A clamp's piston rod pushes a cross pin with up to 1,620 N and pulls it back with 1,460 N; this piece joins the two and lets their distance be set at assembly. From the pin's axis, the rod's shoulder lies 45.3 mm behind and its 7/16-20 thread ends 20.3 mm behind, with a 6.35 mm jam nut to fit between; the pin turns in a pressed bush, 14.32 mm outside and 8.4 mm long, with an oil groove round its middle. Two links, 8.7 mm apart inside and 11.1 mm in radius about the pin, swing forward from upright, and everything slides between plates 16 mm apart whose facing tracks are 19.05 mm high and 6.5 mm deep; 2,000 are made a year.

A thin eye and a thick threaded shank are needed in one piece. It is milled from C45 flat bar and blackened.

The eye is 8.5 mm thick, 0.1 mm clear of each link, with a radius of 10.3 mm. Beside the 14.3 mm bush hole, two ligaments of 3.2 × 8.5 mm carry the pull at 1,460 / 54 = 27 MPa.

The full section begins 12.7 mm behind the pin, 1.6 mm clear of the links' ends. It is 20.6 mm high and 15.9 mm thick, taller than the tracks, so its edges are bevelled 2 mm. The flat sides then face the open tracks and the bevels pass the plates with 1.2 mm to spare.

The shank ends 35 mm behind the pin, which leaves 3.9 mm between jam nut and rod shoulder for setting. The thread is 18.5 mm deep, and the rod fills 14.7 mm of it. A 2 mm hole from the front brings oil to the bush's groove.

CAD program (CadQuery, mm):

```python
"""Rod end. The slide pin's bush is at the origin."""

import math
import cadquery as cq

LEAD_IN = 0.4  # chamfer on bores and shaft ends
DRILL_POINT = 140
OIL_D, OIL_MOUTH = 2, 3.5  # oil holes
ROD_THREAD = 11.112
ROD_DRILL = 9.9
WEB_T = 8.5
BUSH_D = 14.288
ROD_END_L, ROD_END_H, ROD_END_T, ROD_END_BEVEL = 35, 20.637, 15.875, 2
ROD_END_NECK, ROD_END_TAP_L, ROD_END_DRILL_L = 12.7, 18.5, 21


def point_length(d):
    return d / 2 / math.tan(math.radians(DRILL_POINT / 2))


r = ROD_END_H / 2
eye = (
    cq.Workplane("XY")
    .moveTo(-ROD_END_NECK, -r)
    .lineTo(0, -r)
    .threePointArc((r, 0), (0, r))
    .lineTo(-ROD_END_NECK, r)
    .close()
    .extrude(WEB_T / 2, both=True)
    .faces(">Z")
    .workplane(origin=(0, 0, 0))
    .hole(BUSH_D)
    .edges(cq.selectors.RadiusNthSelector(0))
    .chamfer(LEAD_IN)
)

shank = (
    cq.Workplane("YZ", origin=(-ROD_END_L, 0, 0))
    .rect(ROD_END_H, ROD_END_T)
    .extrude(ROD_END_L - ROD_END_NECK)
    .edges("|X")
    .chamfer(ROD_END_BEVEL)
)

# oil hole, from the tip of the eye in to the bore
oil_lead = (OIL_MOUTH - OIL_D) / 2
oil_hole = (
    cq.Workplane("XY")
    .polyline([(0, 0), (r, 0), (r, OIL_MOUTH / 2), (r - oil_lead, OIL_D / 2), (0, OIL_D / 2)])
    .close()
    .revolve(360, (0, 0, 0), (1, 0, 0))
)

# tapped hole for the rod, with its chamfer and drill point
rod_hole = (
    cq.Workplane("XY", origin=(-ROD_END_L, 0, 0))
    .polyline([
        (0, 0),
        (0, ROD_THREAD / 2 + LEAD_IN),
        (LEAD_IN, ROD_THREAD / 2),
        (ROD_END_TAP_L, ROD_THREAD / 2),
        (ROD_END_TAP_L, ROD_DRILL / 2),
        (ROD_END_DRILL_L, ROD_DRILL / 2),
        (ROD_END_DRILL_L + point_length(ROD_DRILL), 0),
    ])
    .close()
    .revolve(360, (0, 0, 0), (1, 0, 0))
)

result = eye.union(shank).cut(oil_hole).cut(rod_hole)
```
